Each finger of a small teaching gripper needs a grippy end that is pushed on by hand and stays on; 4,000 a year. The finger's tip is a bar 5 mm square and 14.5 mm long, with a 0.5 mm barb on two opposite sides, 5 mm from the tip's root, and it leans 12° toward the other finger; with the jaws fully closed, its axis starts 6.3 mm from the middle plane at the root, and the two ends must by then press on each other, so that thin things are held too. It grips blocks of 0.1 kg with up to 17 N, or 49 N if the servo stalls, and blocks may touch it on any side.

Soft TPE gives the grip, and it stretches over the barbs, so the cap needs no glue or screw. It is moulded, the pocket on a core, with the cavity halves parting at the widest ring.

The pocket is 4.6 mm square, 0.4 mm under the tip's size, and 14.5 mm deep, so it squeezes the bar along its whole length and the barbs dig in. The cap is 18 mm long, which leaves 3.5 mm of soft material beyond the metal end.

Outside it is round, since blocks come from any side: 8.7 mm across at the mouth, 10.5 mm at the widest, and rounded by 4 mm at the end. With the tip's 12° lean, this shape reaches 7.7 mm toward the middle plane from the axis at the root. The closed jaws leave 6.3 mm, so each cap is squeezed by 1.4 mm. The thinnest wall, at the pocket's corners by the mouth, is 1.1 mm.

CAD program (CadQuery, mm):

```python
"""Finger cap."""

import cadquery as cq

FINGER_T = 5
FINGER_NECK = 5
CAP_LONG, CAP_DEEP, CAP_WIDE = 18, 14.5, 10.5
CAP_GRIP = 0.4

r = CAP_WIDE / 2
outline = (
    cq.Sketch()
    .polygon([(0, 0), (r - 0.9, 0), (r + 0.2, 6), (r - 0.7, CAP_LONG), (0, CAP_LONG), (0, 0)])
    .vertices(">(1,1,0)")
    .fillet(4)
    .reset()
    .vertices(">X")
    .fillet(30)
    .reset()
)

cap = cq.Workplane("XZ").placeSketch(outline).revolve(360, (0, 0, 0), (0, 1, 0))
cap = cap.cut(
    cq.Workplane("XY").box(
        FINGER_NECK - CAP_GRIP, FINGER_T - CAP_GRIP, CAP_DEEP, centered=(True, True, False)
    )
)

result = cap
```
